- A therapist steers a loaded patient lift by this part, one on each side of the mast.
- It is fixed to the steel mast's side face, 20 mm from the mast's middle. Heights run up the mast from its foot.
- The hands should be 1.0 to 1.4 m above the floor, which is about 860 to 1260 mm up the mast.
- Below, on one side, a control box stands 85 mm out from the mast and ends at 770.
- The lift's hand control hangs from it by a hook for 22 mm round bar. The hook is 24 mm wide and hangs 70 mm from the mast's middle.
- 200 N push or pull on each grip.
- Disinfectant, knocks against door frames.
- 80 a year.

The hook settles the outside diameter at 22 mm, which also suits a hand. A bow of mild steel tube with a 1.5 mm wall welds straight to the mast and is coated with it.

Two arms leave the mast at 950 and 1200 mm and join in an upright grip 203 mm from the mast's middle. That leaves 172 mm between mast and grip for a hand, well above the control box. With both ends welded, each arm takes half the push: 100 N × 183 mm / 464 mm³ = 39 MPa.

Both bends have a 100 mm radius, gentle for so thin a wall and free of corners that catch. The price is a straight grip of only 50 mm, so a hand reaches into the curves. The upper arm stays straight for 83 mm, which is where the hand control hangs.

CAD program (FreeCAD, mm):

```python
"""Handle."""

import math
import FreeCAD as App
import Part
from FreeCAD import Vector

MAST = (40, 80, 2)
HANDLE_D, HANDLE_WALL, HANDLE_X, HANDLE_R, HANDLE_RUN = 22, 1.5, 203, 100, (950, 1200)

HANDLE_PATH = [
    Vector(MAST[0] / 2, 0, HANDLE_RUN[0]),
    Vector(HANDLE_X, 0, HANDLE_RUN[0]),
    Vector(HANDLE_X, 0, HANDLE_RUN[1]),
    Vector(MAST[0] / 2, 0, HANDLE_RUN[1]),
]
corners = HANDLE_PATH
radius = HANDLE_R
d = HANDLE_D
wall = HANDLE_WALL

# Tangent points and midpoints of the two bends
along_x = Vector(radius, 0, 0)
along_z = Vector(0, 0, radius)
inset = radius * (1 - math.sqrt(0.5))
low_start, low_end = corners[1] - along_x, corners[1] + along_z
high_start, high_end = corners[2] - along_z, corners[2] - along_x
low_mid = corners[1] + Vector(-inset, 0, inset)
high_mid = corners[2] + Vector(-inset, 0, -inset)

path = Part.Wire([
    Part.LineSegment(corners[0], low_start).toShape(),
    Part.Arc(low_start, low_mid, low_end).toShape(),
    Part.LineSegment(low_end, high_start).toShape(),
    Part.Arc(high_start, high_mid, high_end).toShape(),
    Part.LineSegment(high_end, corners[3]).toShape(),
])


def rod(r):
    """Sweeps a full circle of radius r along the path."""
    profile = Part.Wire([Part.Circle(corners[0], corners[1] - corners[0], r).toShape()])
    return path.makePipeShell([profile], True, False)


result = rod(d / 2).cut(rod(d / 2 - wall))
Part.show(result)
```
